We need something to hold down the top of a robot's battery and carry the motor driver above it. Measure from the base plate's top face and the battery's centre.

The pack is 150 wide (x), 205 long (y) and weighs 5.6 kg. It stands up through the plate, its top at 76.7 mm, and is inserted from below. A 6 mm sponge pad on top must be squeezed to 4.2 mm. Its plug sticks out of the rear end from x = 34 to 64. The plate has M4 threads at (±92, ±38).

The driver weighs 0.45 kg and needs four M4 threads at (±35, ±72), reachable only from above once the battery is in. It is 30 mm high, and the next plate is 138 mm up. Sills and stops shake the pack with up to its own weight, 55 N, in any direction.

The pack has to be held down, sideways and endways, and its roof is also the only place for the driver. One hat-shaped strap in 2 mm DC01 does all of it. It is laser-cut, bent and zinc-plated, so no tooling is needed.

The inside is 153 mm wide, which leaves 1.5 mm each side for the pack to slide up. The roof's underside is 80.9 mm above the plate: 76.7 for the battery plus 4.2 for the squeezed pad. A lip bent down at each end stops the pack moving lengthways, again with 1.5 mm of play. The lips are 60 mm wide, so the rear one ends 4 mm short of the plug.

The strap is 164 mm long, which puts its edges 10 mm beyond the centres of the driver's screws. Those screws go into clinch nuts pressed into the roof, since nobody can hold a nut under it. Four M4 screws hold the feet.

The model, in CadQuery:

```python
"""Battery frame."""

import cadquery as cq

CLEAR = {3: 3.4, 4: 4.5, 5: 5.5, 6: 6.6, 12: 12.4, 22: 22.4}
CLINCH_HOLE = {3: 4.2, 4: 5.4}  # self-clinching nuts and standoffs


def four(x, y, cx=0, cy=0):
    return [(cx + x, cy + y), (cx - x, cy + y), (cx - x, cy - y), (cx + x, cy - y)]


BASE_PLATE_T = 5
BASE_PLATE_Z = 67
ON_BASE = BASE_PLATE_Z + BASE_PLATE_T
BRACKET_T = 2
TRAY_Z = 36.5  # underside of the sheet that carries the battery; like the base plate's 67, it is a height above the floor
BATTERY = (150, 205, 106)
BATTERY_PLAY = 1.5
PAD_FITTED = 4.2
BATTERY_Z = TRAY_Z + BRACKET_T + PAD_FITTED
BATTERY_TOP = BATTERY_Z + BATTERY[2]
FRAME_TOP = BATTERY_TOP + PAD_FITTED + BRACKET_T
FRAME_FLANGE = 102
FRAME_FEET = four(92, 38)
DRIVER_HOLES = four(35, 72)
FRAME_H = FRAME_TOP - BRACKET_T - ON_BASE


def battery_strap(top, half, feet):
    """A hat section over the battery, with a lip at each end."""
    x, y, t = BATTERY[0] / 2 + BATTERY_PLAY, BATTERY[1] / 2 + BATTERY_PLAY, BRACKET_T
    hat = (
        cq.Workplane("XZ")
        .moveTo(0, top)
        .lineTo(x - t, top)
        .tangentArcPoint((t, -t))
        .lineTo(x, 2 * t)
        .tangentArcPoint((2 * t, -2 * t))
        .lineTo(FRAME_FLANGE, 0)
        .lineTo(FRAME_FLANGE, t)
        .lineTo(x + 2 * t, t)
        .tangentArcPoint((-t, t))
        .lineTo(x + t, top - t)
        .tangentArcPoint((-2 * t, 2 * t))
        .lineTo(0, top + t)
        .mirrorY()
        .extrude(half, both=True)
    )
    lips = (
        cq.Workplane("YZ")
        .moveTo(0, top)
        .lineTo(y - t, top)
        .tangentArcPoint((t, -t))
        .lineTo(y, top - 22)
        .lineTo(y + t, top - 22)
        .lineTo(y + t, top - t)
        .tangentArcPoint((-2 * t, 2 * t))
        .lineTo(0, top + t)
        .mirrorY()
        .extrude(30, both=True)
    )
    return (
        hat.union(lips)
        .copyWorkplane(cq.Workplane("XY"))
        .pushPoints(feet)
        .circle(CLEAR[4] / 2)
        .cutThruAll()
    )


result = (
    battery_strap(FRAME_H, 82, FRAME_FEET)
    .copyWorkplane(cq.Workplane("XY"))
    .pushPoints(DRIVER_HOLES)
    .circle(CLINCH_HOLE[4] / 2)
    .cutThruAll()
)
```
